- Job: close the back of a ball cage in a tool pocket, and rest on the machine's stops, which come in once the pocket is up. Datum: the cage's rear face, on the tool axis.
- Cage: four open tracks at 45°, with 10 mm balls centred 3 mm in front of the datum and springs out to radius 29 mm. It has free holes 20 mm left and right, 5.7 mm wide at the datum and narrowing to 5.5 mm at the cage's front.
- Threads: M5, 20 mm above and below the axis, starting 10.3 mm in front and 8 mm long.
- Stud: its 15 mm knob reaches 7.6 mm behind the datum.
- Room: 53.2 × 54.2 mm, centred 0.5 mm up, open to the rear 24.2 mm back.
- Stops: two adjustable screws from below, 29.2 mm back, 15 mm either side, 10 to 16 mm up.
- Push: 250 N backward when a tool goes in.
- Hand tools only, from behind. Coolant mist, 0 to 50 °C.
- 30,000 a year.

The balls stand 2 mm proud of the cage, so the front face carries four shallow grooves that complete the tracks. Two 5.5 mm pegs, 3 mm long, line them up with the cage.

Everything else lies along one pull, so it moulds in PA6-GF30 without slides. The plate is 52 × 53.2 mm with a 3.8 mm floor, and a rim, ribs and a collar make it 13.7 mm deep without thick lumps. The collar's 16 mm bore clears the knob.

Two hollow lugs with walls of about 2.5 mm reach 35.7 mm back, past the opening. Their underside, 13 mm above the axis, meets the stop screws. The gap between them is 9.8 mm, so a key reaches the upper screw.

Both M5 × 25 screws sit in 9.5 mm counterbores, with 7 mm of thread engaged. They share the 250 N push, 125 N each. Reliefs from the front core the screw bosses.

The model, in CadQuery:

```python
"""Retainer. Ribbed plate that closes the tracks of the ball cage (the stud ring) and carries the two hollow lugs.

The origin is the datum, on the tool axis, with y up and z to the back. Names in _X count along that axis
from the pocket's mouth, 92.8 in front of the datum; names in _Z are heights above it, the model's y.
"""

import cadquery as cq
from math import radians, sin, tan

DRAFT, FINE_DRAFT = 1, 0.6
EDGE_R = 1
ROOM_Z = 0.5
ROOM_R = 6
SEAT_X = 82.5
SCREW_Z = 20
BALL_D, BALL_ANGLES = 10, (45, 135, 225, 315)
BALL_X, BALL_R = 89.8, 10.1  # at rest; a seated stud lifts each ball 0.8, and is still drawn in if it lies 0.8 further in or out
TRACK_W, TRACK_END, TRACK_SINK, LIP_ANGLE = 10.2, 29, 3, 35  # a ball's centre lies TRACK_SINK under the retainer's face
STUD_RING_T = BALL_X + TRACK_SINK - SEAT_X
RETAINER_X, SCREW_X, RETAINER_BACK_X, LUG_X = SEAT_X + STUD_RING_T, 100.5, 106.5, 128.5
RETAINER_W, RETAINER_H, RETAINER_T, RETAINER_FLOOR, RETAINER_WALL, KNOB_ROOM = 52, 53.2, RETAINER_BACK_X - RETAINER_X, 3.8, 2.4, 16
LUG_W, LUG_Z, LUG_L, LUG_R, LUG_GAP, LUG_WALL = 50.5, 13, LUG_X - RETAINER_X, 5.5, 9.8, 2.5
SCREW_HOLE = 5.5
COUNTERBORE = 9.5
RELIEF_D, RELIEF_L = 7.5, 4.5  # cores the screws' bosses from the front
SCREWS = [(0, -SCREW_Z), (0, SCREW_Z)]
PEG_D, PEG_L, PEGS = 5.5, 3, [(-SCREW_Z, 0), (SCREW_Z, 0)]  # they locate the retainer in the ring's other two holes


def slope(degrees):
    return tan(radians(degrees))


def outline(*corners):
    """A sketch from corners (x, y) or (x, y, radius)."""
    points = [cq.Vector(*corner[:2]) for corner in corners]
    face = cq.Face.makeFromWires(cq.Wire.makePolygon(points, close=True))
    for x, y, radius in (corner for corner in corners if len(corner) == 3):
        vertex = min(face.Vertices(), key=lambda v: (v.Center() - cq.Vector(x, y)).Length)
        face = face.fillet2D(radius, [vertex])
    return cq.Sketch().face(face.outerWire())


def drafted(section, z, depth, angle=DRAFT):
    """A symmetric solid from its right half's section, which is inset with depth by the draft angle."""
    end = section(abs(depth) * slope(angle)).moved(cq.Location((0, 0, depth)))
    half = cq.Workplane(origin=(0, 0, z)).placeSketch(section(0), end).loft(ruled=True)
    return half.mirror("YZ", union=True)


def track_plan():
    """Half of the channel for a greased ball and its spring; it narrows to a lip, which keeps the ball out of the empty bore."""
    tip, half = BALL_R - BALL_D / 2 / sin(radians(LIP_ANGLE)), TRACK_W / 2
    start = tip + half / 2 / slope(LIP_ANGLE)
    return [(start, 0), (start, half / 2), (tip + half / slope(LIP_ANGLE), half), (TRACK_END, half), (TRACK_END, 0)]


y, top, gap, wall = LUG_W / 2, ROOM_Z + RETAINER_H / 2, LUG_GAP / 2, RETAINER_WALL


def lug(inset):
    return outline(
        (0, LUG_Z + inset),
        (y - inset, LUG_Z + inset, 2.5 - inset),
        (y - inset, top - inset, LUG_R - inset),
        (gap + inset, top - inset, 1.5 - inset),
        (gap + inset, SCREW_Z - gap - inset, gap - 0.1 + inset),
        (0, SCREW_Z - gap - inset),
    )


def upper_bay(inset):
    """Half of the bay between the rib and the lugs, around the collar."""
    side, low, high = RETAINER_W / 2 - wall - inset, wall / 2 + inset, LUG_Z - 0.2 - inset
    return (
        outline((0, low), (side, low), (side, high), (0, high))
        .circle(KNOB_ROOM / 2 + wall + inset, mode="s")
        .reset()
        .vertices("not <X")
        .fillet(1 - inset)
        .reset()
    )


def lower_bay(inset):
    """Half of the bay under the rib, around the collar and the lower screw's boss."""
    side, low, high = RETAINER_W / 2 - wall - inset, ROOM_Z - RETAINER_H / 2 + wall + inset, -wall / 2 - inset
    return (
        outline((0, low), (side, low), (side, high), (0, high))
        .circle(KNOB_ROOM / 2 + wall + inset, mode="s")
        .push([cq.Location(cq.Vector(*SCREWS[0]), cq.Vector(0, 0, 1), -90)])
        .circle(COUNTERBORE / 2 + wall + inset, mode="s")
        .reset()
        .vertices("not (<X or (>X and <Y))")
        .fillet(1 - inset)
        .reset()
        .vertices(">X and <Y")
        .fillet(ROOM_R - wall - inset)
        .reset()
    )


inner, outer, low, high = gap + LUG_WALL, y - LUG_WALL, LUG_Z + LUG_WALL, top - LUG_WALL
hollow = outline((inner, low, 1), (outer, low, 1), (outer, high, LUG_R - LUG_WALL), (inner, high, 1))
hollows = (
    cq.Workplane(origin=(0, 0, LUG_L))
    .placeSketch(hollow)
    .extrude(RETAINER_FLOOR - LUG_L, taper=FINE_DRAFT)
    .mirror("YZ", union=True)
)
plate = cq.Sketch().rect(RETAINER_W, RETAINER_H).vertices().fillet(ROOM_R).reset()

retainer = (
    cq.Workplane(origin=(0, ROOM_Z, 0))
    .placeSketch(plate)
    .extrude(RETAINER_T, taper=FINE_DRAFT)
    .union(drafted(lug, 0, LUG_L, FINE_DRAFT))
    # collar and ribs
    .cut(drafted(upper_bay, RETAINER_T, RETAINER_FLOOR - RETAINER_T))
    .cut(drafted(lower_bay, RETAINER_T, RETAINER_FLOOR - RETAINER_T))
    .cut(hollows)
)
retainer = retainer.edges(
    cq.selectors.BoxSelector(
        (-RETAINER_W, -RETAINER_H, RETAINER_FLOOR - 0.1), (RETAINER_W, RETAINER_H, RETAINER_FLOOR + 0.1)
    )
).fillet(0.65)

back = cq.Workplane(origin=(0, 0, RETAINER_T))
front = cq.Workplane()
retainer = (
    retainer
    .cut(back.pushPoints(SCREWS).circle(COUNTERBORE / 2).extrude(SCREW_X - RETAINER_BACK_X, taper=DRAFT))
    .cut(cq.Workplane(origin=(0, 0, RETAINER_T)).circle(KNOB_ROOM / 2).extrude(-RETAINER_T, taper=-FINE_DRAFT))
    .cut(front.pushPoints(SCREWS).circle(SCREW_HOLE / 2).extrude(RETAINER_T, taper=-FINE_DRAFT))
    .cut(cq.Workplane().pushPoints(SCREWS).circle(RELIEF_D / 2).extrude(RELIEF_L, taper=DRAFT))
)

track = cq.Workplane(origin=(0, 0, -TRACK_SINK)).polyline(track_plan()).close().revolve(360, (0, 0, 0), (1, 0, 0))
for angle in BALL_ANGLES:
    retainer = retainer.cut(track.rotate((0, 0, 0), (0, 0, 1), angle))

retainer = retainer.union(cq.Workplane().pushPoints(PEGS).circle(PEG_D / 2).extrude(-PEG_L))
retainer = retainer.edges("<Z").chamfer(EDGE_R / 2)

result = retainer
```
